Racing quadcopters often lose their video aerial in a crash, so its support should be a piece that can be changed alone. It lies on the roof plate and shares that plate's two rear M3 screws, at (±13.75, -37) mm from the craft's centre with y forward; the roof's rear edge is at y -37.5 in the middle. Behind that edge it must hold an SMA bulkhead socket, which needs a 6.5 mm hole and room for its nut below, and give cable ties up to 4 mm wide a hold for loose aerial leads. The aerial weighs 15 g and landings reach 20 g. Propellers sweep 63.5 mm round (±77.8, -77.8). The firm needs 1,000 a year and a stock of spares.

The load is small: 0.015 x 9.81 x 20 = 3 N at the socket, 13 mm behind the screws. Across the tie slots nearly 15 mm of width remains, so a 2 mm sheet sees less than 5 MPa. Phenolic laminate suffices, keeps metal away from the aerial, and routes from flat stock with no tooling of its own, which suits spares.

The socket's hole is at y -50.2, nearly 13 mm behind the roof's edge, so its nut can be reached from below. Three slots, 4.8 x 2.1 mm, also fall behind that edge; a tie goes down one and up the next. Two rounded lobes spread out to the screws, and a narrower tail carries the socket. Even the lobes stay 8 mm outside the propeller discs.

The model, in CadQuery:

```python
"""Antenna mount."""

import cadquery as cq

PLATE_T = 2
M3_CLEAR = 3.2
REAR_POST = (13.75, -37)
SMA_D, SMA_Y = 6.5, -50.2               # takes an SMA bulkhead socket
MOUNT_HALF = [(0, -36.3, 0), (8.8, -36.3, 2), (12, -33.2, 2.5), (17.5, -33.2, 3.4), (17.5, -40.2, 3.4), (9.6, -41.8, 5), (7.5, -49.6, 1.5),
              (8.8, -51.3, 2), (8.2, -57.7, 4.2), (0, -57.3, 20)]
TIE_SLOT_PITCH, TIE_SLOT_Y, TIE_SLOT_L, TIE_SLOT_W = 7.8, -40.7, 4.8, 2.1


def both(x, y):
    return [(x, y), (-x, y)]


def whole(half):
    """The corners of a symmetric outline."""
    return half + [(-x, y, r) for x, y, r in reversed(half) if x]


def rounded(corners):
    """A face from corners (x, y, radius)."""
    turn = sum(a[0] * b[1] - b[0] * a[1] for a, b in zip(corners, corners[1:] + corners[:1]))
    corners = corners if turn > 0 else corners[::-1]
    face = cq.Sketch().polygon([corner[:2] for corner in corners + corners[:1]])
    for x, y, radius in corners:
        if radius:
            face = face.reset().vertices(cq.selectors.NearestToPointSelector((x, y, 0))).fillet(radius)
    return face.reset()


plate = cq.Workplane("XY").placeSketch(rounded(whole(MOUNT_HALF))).extrude(PLATE_T)

plate = plate.cut(
    cq.Workplane("XY", origin=(0, TIE_SLOT_Y, 0))
    .rarray(TIE_SLOT_PITCH, 1, 3, 1)
    .slot2D(TIE_SLOT_L, TIE_SLOT_W, 90)
    .extrude(PLATE_T)
)
plate = plate.cut(cq.Workplane("XY").center(0, SMA_Y).circle(SMA_D / 2).extrude(PLATE_T))
plate = plate.cut(cq.Workplane("XY").pushPoints(both(*REAR_POST)).circle(M3_CLEAR / 2).extrude(PLATE_T))

result = plate
```
